- One of five plates in each pole of a 200 A, 600 V switch that split and cool the arc as the blade leaves its jaw.
- Datum: the blade's pivot axis. Plates stand radially, 7° apart.
- Blade: 4.8 mm thick, sweeping through the plates' middle out to a radius of 73.5 mm. It must not touch them.
- Two side walls of 2 mm insulating laminate, 44 mm apart inside, hold the plates. Their openings are centred on a radius of 73 mm and can be cut to suit.
- Free space: radius 50 to 99 mm.
- Plates and walls become one unit that is handled loose before fitting.
- Exposed to brief arcs and hot gas.
- 15 a switch, 22,500 a year.

Steel is magnetic and draws the arc into the stack, so the plate is plain DC01, 1.5 mm thick and zinc plated. With 7° between plates, the gaps are 5.6 mm at the inner edge and over 9 mm at the outer.

It spans radius 58 to 88 mm and fills the 44 mm between the walls. A notch lets the blade through: 14 mm wide at the mouth, narrowing to 8 at its floor, with 1.6 mm each side of the blade there. The floor is at 77 mm, 3.5 mm beyond the blade's sweep, and the narrowing leads the arc toward it. Behind it 11 mm of steel joins the two halves.

A 14 mm tab on each side passes through the wall and is staked over to 16 mm, which locks plates and walls together without screws. At 22,500 a year a blanking die pays, and one stroke cuts the whole outline.

CAD program (build123d, mm):

```python
"""Arc plate."""

from build123d import *

SHEET = 1.5
BLADE_L = 75
ARC_R = (58, 88)
ARC_W = 44
ARC_TAB = 14
CHUTE_T = 2


def outline(points, radius=0, mode=Mode.ADD):
    with BuildSketch() as shape:
        Polygon(*points, align=None)
        if radius:
            fillet(shape.vertices(), radius)
    add(shape.sketch, mode=mode)


def patch(x, y, radius=0, mode=Mode.ADD):
    outline([(x[0], y[0]), (x[1], y[0]), (x[1], y[1]), (x[0], y[1])], radius, mode)


blank = False

with BuildPart() as plate:
    with BuildSketch():
        patch(ARC_R, (-ARC_W / 2, ARC_W / 2), 1)
        with Locations((sum(ARC_R) / 2, 0)):
            if blank:
                RectangleRounded(ARC_TAB, ARC_W + 2 * CHUTE_T + 4.6, 0.8)
            else:
                Rectangle(ARC_TAB, ARC_W + 2 * CHUTE_T)
                with GridLocations(0, ARC_W + 2 * CHUTE_T + 2, 1, 2):
                    Rectangle(ARC_TAB + 2, 2)
        outline([(ARC_R[0] - 5, -8), (BLADE_L + 2, -4), (BLADE_L + 2, 4), (ARC_R[0] - 5, 8)], 2, Mode.SUBTRACT)
    extrude(amount=SHEET / 2, both=True)

result = plate.part
```
